A grease pump's stirrer needs a centre that joins it to the motor shaft and also steadies a baffle that stands still. Take heights from the top of the pump's cam.
- Below: the cam, which this part must clamp down. An M8 left-hand stud rises 12.5 from the cam's top. The shaft turns clockwise seen from above, at 24 rpm.
- Stirrer plate: 3 thick, with an 18.2 hole, its underside 27.5 up. It is joined permanently.
- Baffle: a 10 mm rod, with its foot 16.5 up and chamfered 1 mm, must stay upright while this part turns round it. A sleeve on the rod, 18 across, rests on this part's top, 35.5 up.
- Everything runs in grease, and 4,000 are needed a year.

One turned piece does three jobs on one axis. From below it is threaded M8 left hand. The grease holds the stirrer back as the shaft turns clockwise, so running tightens the thread and keeps the cam clamped.

From above it is bored 10.1 mm and 20 deep for the baffle's rod. The rod's foot stops 1 mm short of the full bore's end, so the baffle's weight rests on the top face through its sleeve. The rod gets 18 mm of bearing above its chamfer, greased by what is pumped.

The outside is 20 mm up to the plate and 18 above it, which leaves a 1 mm shoulder to set the plate's height and squareness for welding. S235 welds without trouble. Plate seat, bearing and thread are cut in one chucking so that they run true, and zinc goes on after welding.

CAD program (OpenSCAD, mm):

```openscad
// Paddle hub.

$fn = 96;

PORT_Z = 121;
STUD_D = 8;
CAM_H = 16;
CAM_FLANGE_H = 2.5;
ROLLER_H = 10;
CAM_Z = PORT_Z - ROLLER_H / 2 - CAM_FLANGE_H;
PADDLE_Z = 157;
HUB_Z = CAM_Z + CAM_H;
HUB_D = 18;
HUB_FOOT_D = 20;
JOURNAL_L = 20;
SLEEVE_Z = 165;
ROD_BORE = 10.1;
eps = 0.01;

// A body of revolution from [radius, z] corners.
module turned(outline) {
    rotate_extrude() polygon(outline);
}

// A blind hole, upward from where the drill's point begins.
module drilled(d, depth) {
    turned([[0, -0.3 * d], [d / 2, 0], [d / 2, depth], [0, depth]]);
}

HUB_H = SLEEVE_Z - HUB_Z;
HUB_OUTLINE = [
    [HUB_D / 2 - 0.5, HUB_H],
    [HUB_D / 2, HUB_H - 0.5],
    [HUB_D / 2, PADDLE_Z - HUB_Z],
    [HUB_FOOT_D / 2, PADDLE_Z - HUB_Z],
    [HUB_FOOT_D / 2, 0]
];

module hub() {
    difference() {
        turned(concat([[0, HUB_H]], HUB_OUTLINE, [[0, 0]]));
        translate([0, 0, HUB_H - JOURNAL_L])  // the bearing of the baffle's rod
            drilled(ROD_BORE, JOURNAL_L + eps);
        translate([0, 0, -eps])
            cylinder(d = STUD_D, h = HUB_H);  // M8 left hand, which running tightens
    }
}

hub();
```
